Needed: the foot of a bracket that leads a product hose away from the machine.

The foot sits on the flat side of a square 304 tube, wall 6.35, at the root of a swinging boom. Seen from the front, with the bracket's axis as zero, the wall has four M6 threads at ±36 sideways and ±50 in height, and a 25 hole on the axis. An 8 mm control line comes out of that hole and goes on inside the bracket's arm.

The arm is a square tube of 304, 63.5 outside and 3.2 wall, standing straight out from your part on the same axis. The hose loads it with about 100 N in any direction, 314 out from the wall.

The bracket must come off without taking the boom apart. Wet wiping, indoors. 40 a year.

The arm is welded on and the wall is threaded, so what is missing is a flat plate between them: 100 × 130, laser-cut from 9.53 plate in 304, like the welded arm.

The height comes from the screws. Their heads, 13.4 across, sit above and below the arm with 11.5 between head and tube, enough for the weld bead and a key. Countersinks centre the plate on the threads. The plate is thick enough to hold the heads and still leaves an M6 × 16 screw 6.5 to bite, which uses the whole wall.

100 N at 314 is 31.4 N m. The worst case is sideways: tilting over the plate's edge, 86 from the far pair of screws, that is about 183 N a screw.

The 25 hole on the axis continues the one in the wall, so the control line runs through hidden.

CAD program (CadQuery, mm):

```python
"""Guide flange, drawn lying down: z = 0 is the face on the wall, z points out from the wall, and y is up."""

import cadquery as cq

T10 = 9.53
CLEAR = {4: 4.5, 5: 5.5, 6: 6.6, 8: 9, 10: 11, 12: 13, 16: 18}  # ISO 273 up to M12
SUNK_HEAD = 2.24  # ISO 10642 head, in diameters
PASS_D = 25
GUIDE_FLANGE = (100, 130)
GUIDE_SCREWS = (72, 100)

flange = (
    cq.Workplane("XY")
    .rect(*GUIDE_FLANGE)
    .extrude(T10)
    .edges("|Z")
    .fillet(2)
    .faces(">Z")
    .workplane(origin=(0, 0, T10))
    .hole(PASS_D)
    .rarray(*GUIDE_SCREWS, 2, 2)
    .cskHole(CLEAR[6], SUNK_HEAD * 6, 90)
)

result = flange
```
